Under the flat belly of a two-seat electric multicopter sit a 24 GHz radar altimeter and a camera, the cabin's air fan draws through an opening in it, and they need a cover that lets all three work. Measured from the cover's vertical axis and the belly's underside, the altimeter (108 × 79 × 20 mm) is centred 95 mm ahead, the camera's 22 mm lens ends 81 mm down and 125 mm behind, and the fan's 134 mm opening is centred 245 mm to the left. Three posts with M5 threads end 80 mm down on a 200 mm radius, at 0, 120 and 240° from aft. The fan draws 100 m³/h from outside, spray and grit come up from the grass, and landing-gear clamps leave a radius of 370 mm free; 50 covers are needed a year.

The radar has to look through the cover, which rules out metal. ASA passes it and stands sunlight. A shallow dish suits thermoforming: one hot sheet drawn over one tool, ending about 2 mm thick. For the radar that alone is the worst thickness, about a quarter of its wavelength in ASA: nearly a quarter of the power is thrown back at each pass, and some 40% of the echo is lost. So a 1.7 mm ASA patch, 180 × 150 mm, is solvent-bonded inside the floor under the altimeter. It makes 3.7 mm there, half a wavelength, which throws back next to nothing.

The rim has a radius of 345 mm, which takes in the fan opening's far edge at 312 mm. The wall slopes inward to a floor 82 mm below the belly and turns into it with a 50 mm radius, so the sheet draws without a sharp corner and leaves the tool easily. The floor is screwed up against the three posts through 6.5 mm holes. The rim stops 1 mm short of the belly, so it doesn't chafe the paint.

The camera gets a 24 mm hole. Five 40 mm holes on a 230 mm radius admit the air: 0.0278 m³/s through 6,280 mm² is about 4.4 m/s. They lie in the flat floor, inside the corner radius, 60° apart. The sixth place, on the left, stays closed: a hole there is straight under the fan's opening, and spray and grit fly right into the fan. The nearest two holes end 150 mm to the side of that opening.

The model, in FreeCAD:

```python
"""Radome."""

import math
import FreeCAD as App
import Part
from FreeCAD import Vector

RADOME_X, RADOME_R, RADOME_FLOOR_R, RADOME_H, RADOME_EDGE, RADOME_T = -235, 345, 290, 82, 50, 2
RADOME_GAP, RADOME_POST_R = 1, 200  # it hangs on three posts and its rim stays free
INTAKE_R = 230
INTAKE_D = 40
RADAR_PATCH = (180, 150, 1.7)  # bonded inside the floor, which it brings to half a wavelength at 24 GHz


def polar(r, angle, z=0):
    return Vector(r * math.cos(math.radians(angle)), r * math.sin(math.radians(angle)), z)


def circle_of(r, count, z=0, start=0):
    return [polar(r, start + k * 360 / count, z) for k in range(count)]


RADAR_X, CAMERA_X = -330, -110
RADOME_POSTS = circle_of(RADOME_POST_R, 3, -RADOME_H - 1)


def radome_section(inset):
    """Points from the axis along the floor, round the edge and up to the rim."""
    flare = (RADOME_R - RADOME_FLOOR_R) / RADOME_H
    top = RADOME_R - inset * math.hypot(1, flare)
    floor = inset - RADOME_H
    radius = RADOME_EDGE - inset
    turn = math.atan2(1, flare)
    x = top + flare * floor - radius * math.tan(turn / 2)
    center = Vector(x, 0, floor + radius)
    return [
        Vector(0, 0, floor),
        Vector(x, 0, floor),
        center + Vector(math.sin(turn / 2), 0, -math.cos(turn / 2)) * radius,
        center + Vector(math.sin(turn), 0, -math.cos(turn)) * radius,
        Vector(top - flare * RADOME_GAP, 0, -RADOME_GAP),
    ]


outer = radome_section(0)
inner = radome_section(RADOME_T)
profile = Part.Wire([
    Part.makeLine(outer[0], outer[1]),
    Part.Arc(outer[1], outer[2], outer[3]).toShape(),
    Part.makeLine(outer[3], outer[4]),
    Part.makeLine(outer[4], inner[4]),
    Part.makeLine(inner[4], inner[3]),
    Part.Arc(inner[3], inner[2], inner[1]).toShape(),
    Part.makeLine(inner[1], inner[0]),
    Part.makeLine(inner[0], outer[0]),
])
dish = Part.Face(profile).revolve(Vector(0, 0, 0), Vector(0, 0, 1), 360)

length, width, thickness = RADAR_PATCH
patch = Part.makeBox(
    length, width, thickness,
    Vector(RADAR_X - RADOME_X - length / 2, -width / 2, RADOME_T - RADOME_H),
)
dish = dish.fuse(patch).removeSplitter()

RADOME_HOLES = [Part.makeCylinder(24 / 2, 12, Vector(CAMERA_X - RADOME_X, 0, -RADOME_H - 1))]
RADOME_HOLES += [Part.makeCylinder(6.5 / 2, 8, p) for p in RADOME_POSTS]
RADOME_HOLES += [Part.makeCylinder(INTAKE_D / 2, 16, p) for p in circle_of(INTAKE_R, 6, -RADOME_H - 1, -30)[:5]]  # none at 270 degrees, under the fan

result = dish.cut(RADOME_HOLES)
Part.show(result)
```
